To spin a spark disc, this wheel must turn a pinion on a shaft at right angles to its own, five times as fast, at up to 330 rpm and 2.1 N mm. The driven pinion has eight teeth of module 0.5 and 20°, measures 5.3 mm over its tips and 3.05 mm at its roots, and lies from 8.3 to 12.3 mm from the wheel's axis; the wheel sits on a 3 mm spigot, 0.5 mm of it inside the wheel, against a shoulder 3.7 mm from the driven shaft's axis. A bearing ear stands 7.7 to 8.2 mm from the wheel's axis and reaches 1.9 mm past the driven axis toward the wheel, the nearest other shaft is 12.5 mm from the wheel's axis, and the yearly number is 200,000.

Forty teeth give the ratio. I make the wheel a flat star of 0.5 mm C260 brass whose points are turned up by 90°, so one press stroke replaces a cut face gear. C260 takes the tight 0.4 mm bend.

The upright teeth stand at a mean radius of 10 mm. There the pitch is 2π × 10/40 = 1.57 mm, that of module 0.5, and the pinion covers the place with room at both ends. The ring's inner face is at 9.75 mm, so the bearing ear fits inside it. Outside it measures 20.5 mm, well clear of the next shaft.

Over so narrow a tooth the pinion meshes as on a rack, so the flanks are straight at 20°. Each tooth is 0.9 mm wide at the root and rises 1.15 mm from the bend, which leaves 0.12 mm to the pinion's roots.

The 3 mm bore fits the spigot, and five 4.5 mm holes lighten the disc.

CAD program (FreeCAD, mm):

```python
"""Crown wheel. A star whose teeth are turned up toward -z, where they mesh with the spark pinion as a rack does."""

from math import cos, pi, radians, sin, tan
import FreeCAD as App
import Part
from FreeCAD import Vector

MODULE, PRESSURE_ANGLE, SHIFT, BACKLASH = 0.5, 20, 0.3, 0.1
CROWN_TEETH = 40
PINION_TEETH = 8
WHEEL_T = 0.5
CROWN_HOLES = (5, 4.5, 5.7)
SPIGOT_D = 3
CROWN_BEND_R, CROWN_TOOTH_W = 0.4, 0.9
CROWN_X = 4.1
SPINDLE_X = 0.9

Z = Vector(0, 0, 1)


def pitch_radius(teeth):
    return MODULE * teeth / 2


def polygon(points):
    return Part.Face(Part.makePolygon(points + points[:1]))


def lighten(shape, count, d, radius):
    hole = Part.makeCylinder(d / 2, WHEEL_T, Vector(radius, 0, 0))
    return shape.cut([hole.rotated(Vector(), Z, (120 + 360 * i) / count) for i in range(count)])


root = pitch_radius(CROWN_TEETH) - WHEEL_T / 2 - CROWN_BEND_R
height = CROWN_X - CROWN_BEND_R - SPINDLE_X - pitch_radius(PINION_TEETH) + MODULE * (1 - SHIFT)
slope = tan(radians(PRESSURE_ANGLE))
tip, half = MODULE * (pi / 4 - slope) - BACKLASH / 2, CROWN_TOOTH_W / 2
flank = height - (half - tip) / slope

section = polygon([Vector(root, y, z) for y, z in ((-half, 0), (half, 0), (half, WHEEL_T), (-half, WHEEL_T))])
bend = section.revolve(Vector(root, 0, -CROWN_BEND_R), Vector(0, 1, 0), 90)
outline = ((-half, 0), (half, 0), (half, flank), (tip, height), (-tip, height), (-half, flank))
blade = polygon([Vector(root + CROWN_BEND_R, y, -CROWN_BEND_R - h) for y, h in outline])
tooth = bend.fuse(blade.extrude(Vector(WHEEL_T, 0, 0))).removeSplitter()

corner = root / cos(pi / CROWN_TEETH)
angles = [(2 * i + 1) * pi / CROWN_TEETH for i in range(CROWN_TEETH)]
wheel = polygon([Vector(corner * cos(a), corner * sin(a), 0) for a in angles]).extrude(Vector(0, 0, WHEEL_T))
wheel = wheel.cut(Part.makeCylinder(SPIGOT_D / 2, WHEEL_T))
wheel = lighten(wheel, *CROWN_HOLES)
teeth = [tooth.rotated(Vector(), Z, 360 * i / CROWN_TEETH) for i in range(CROWN_TEETH)]
wheel = wheel.multiFuse(teeth).removeSplitter()

result = wheel
Part.show(result)
```
